- Job: cool a drone's downward lamp and the motor drivers inside its sealed hull. One per drone, 10,000 a year.
- Datum: body axis, heights above ground. The hull's floor has its underside at z = 44, is 1.1 mm thick and has a 36.4 mm hole.
- Drivers: board underside at z = 45.9, over a soft pad 1 mm thick.
- Two M2 screws come down at (0, ±21.5) and reach 3.1 mm below the floor. A 0.8 mm foam seal goes between floor and sink.
- Lamp board: 36 mm across, over a 0.2 mm insulating pad, three M2 screws on a 14 mm radius at 90°, 210° and 330°. Cables rise through an 11 x 4 mm slot centred at y = -2.
- The lamp's dome has a neck 37.2 mm across that enters from below to z = 38.5; its shoulder lies at z = 35.5.
- A frame limits the radius to 30 mm.
- Heat: 10 W from the lamp, and the losses of four drivers that feed the motors about 70 W in hover. Take 50 W/m²K for the air that the rotors stir; keep the rise under 45 K.

Driver losses, taken as 4% of 70 W, add about 3 W to the lamp's 10 W, and 13 W at 50 W/m²K and 45 K need at least 58 cm² of surface. The sink is a finned cup in die-cast A380. With fins of 28.5 mm radius, trimmed across to 49 mm, it would have about 50 cm²: enough for the lamp alone, but 13 W would warm it by about 52 K, which is 7 K too much. So all the fins reach a radius of 29.5 mm, with no trim across; that gives about 61 cm² and a rise of about 43 K.

A pedestal of 18 mm radius passes through the floor and ends at z = 45.1, which squeezes the drivers' pad by 0.2 mm. The lamp board and its pad lie against the other side of the same 2.7 mm plate, so heat from both takes a short path.

Thirty-four fins stand round the cup and end 0.5 mm inside the frame's limit. They taper by 1.8° a side and the cup opens by 3.5°, so the casting leaves the die and the dome's neck enters with room for sealant.

A recess 0.5 mm deep squeezes the foam seal, while lands round the two screws meet the floor directly. The five M2 holes are drilled and tapped after casting.

CAD program (CadQuery, mm):

```python
"""Heat sink."""

import math
import cadquery as cq

ROUND_DRAFT = 1.8
PILOT_D = 1.6
FLOOR_Z = 44
GASKET_GAP = 0.5
SINK_LOW, SINK_R = 35.5, 20.3
FIN_R = 29.5  # the frame allows 30
FINS, FIN_T = 40, 1.6
SINK_BORE_R, SINK_PLATE_Z, PEDESTAL_R, PEDESTAL_TOP, SINK_SCREW_Y = 18.7, 42.4, 18, 45.1, 21.5
SINK_GASKET_R = 19.3
SINK_EAR_D = 6
SINK_LAND_D = 3.6
LAMP_SCREW_R = 14
LAMP_SCREW_ANGLES = (90, 210, 330)
SINK_TAPPED, SINK_DRILLED = 4.4, 6
LAMP_SLOT = (11, 4)
LAMP_SLOT_Y = -2
SINK_SCREWS = [(0, -SINK_SCREW_Y), (0, SINK_SCREW_Y)]


def tan(degrees):
    return math.tan(math.radians(degrees))


def polar(r, degrees):
    return (r * math.cos(math.radians(degrees)), r * math.sin(math.radians(degrees)))


def level(z):
    return cq.Workplane("XY", origin=(0, 0, z))


def pillar(x0, x1, width, z0, z1, draft):
    """A block that has these sizes at z0 and narrows toward z1 by the draft."""
    lean = abs(z1 - z0) * tan(draft)
    return (
        cq.Workplane("XY", origin=((x0 + x1) / 2, 0, z0))
        .rect(x1 - x0, width)
        .workplane(offset=z1 - z0)
        .rect(x1 - x0 - 2 * lean, width - 2 * lean)
        .loft(ruled=True)
    )


LAMP_SCREWS = [polar(LAMP_SCREW_R, a) for a in LAMP_SCREW_ANGLES]


def lamp_slot():
    long, wide = LAMP_SLOT
    slot = cq.Sketch().rect(long, wide).vertices().fillet(wide / 2 - 0.2)
    return (
        cq.Workplane("XY", origin=(0, LAMP_SLOT_Y, SINK_PLATE_Z))
        .placeSketch(slot)
        .extrude(PEDESTAL_TOP - SINK_PLATE_Z, taper=6)
    )


def sink_seal(z, grow):
    """The gasket's outline: a ring round the pedestal, with an ear round each screw's land."""
    return (
        level(z)
        .circle(SINK_GASKET_R + grow)
        .circle(PEDESTAL_R + 0.05 - grow / 3)
        .extrude(-GASKET_GAP)
        .pushPoints(SINK_SCREWS)
        .circle(SINK_EAR_D / 2 + 2 * grow)
        .extrude(-GASKET_GAP)
        .pushPoints(SINK_SCREWS)
        .circle(SINK_LAND_D / 2 + 0.05 - grow / 3)
        .cutBlind(-GASKET_GAP)
    )


def sink_casting():
    """A finned cup; its pedestal reaches through the shell's floor to the motor drivers."""
    mouth = SINK_BORE_R + (SINK_PLATE_Z - SINK_LOW) * tan(3.5)
    sink = (
        cq.Workplane("XZ")
        .polyline([
            (0, SINK_LOW),
            (SINK_R + 0.3, SINK_LOW),
            (SINK_R, FLOOR_Z),
            (PEDESTAL_R, FLOOR_Z),
            (PEDESTAL_R - 0.2, PEDESTAL_TOP),
            (0, PEDESTAL_TOP),
        ])
        .close()
        .revolve(360, (0, 0, 0), (0, 1, 0))
    )
    fin = pillar(SINK_R - 0.6, FIN_R, FIN_T, SINK_LOW, FLOOR_Z - 0.4, 1.8)
    for angle in (360 * k / FINS for k in range(FINS)):
        if abs(angle % 180 - 90) > 10:
            sink = sink.union(fin.rotate((0, 0, 0), (0, 0, 1), angle))
    posts = (
        level(SINK_LOW)
        .pushPoints(SINK_SCREWS)
        .circle((SINK_EAR_D + 0.5) / 2)
        .extrude(FLOOR_Z - SINK_LOW, taper=ROUND_DRAFT)
    )
    cup = (
        cq.Workplane("XZ")
        .polyline([(0, SINK_LOW), (mouth, SINK_LOW), (SINK_BORE_R, SINK_PLATE_Z), (0, SINK_PLATE_Z)])
        .close()
        .revolve(360, (0, 0, 0), (0, 1, 0))
        .faces(">Z")
        .edges()
        .fillet(0.6)
    )
    return sink.union(posts).cut(sink_seal(FLOOR_Z, 0.15)).cut(cup).cut(lamp_slot())


lamp_holes = level(SINK_PLATE_Z).pushPoints(LAMP_SCREWS).circle(1).extrude(PEDESTAL_TOP - SINK_PLATE_Z)  # M2
tapped_holes = level(FLOOR_Z).pushPoints(SINK_SCREWS).circle(1).extrude(-SINK_TAPPED)  # M2
pilot_holes = level(FLOOR_Z).pushPoints(SINK_SCREWS).circle(PILOT_D / 2).extrude(-SINK_DRILLED)

result = sink_casting().cut(lamp_holes).cut(tapped_holes).cut(pilot_holes)
```
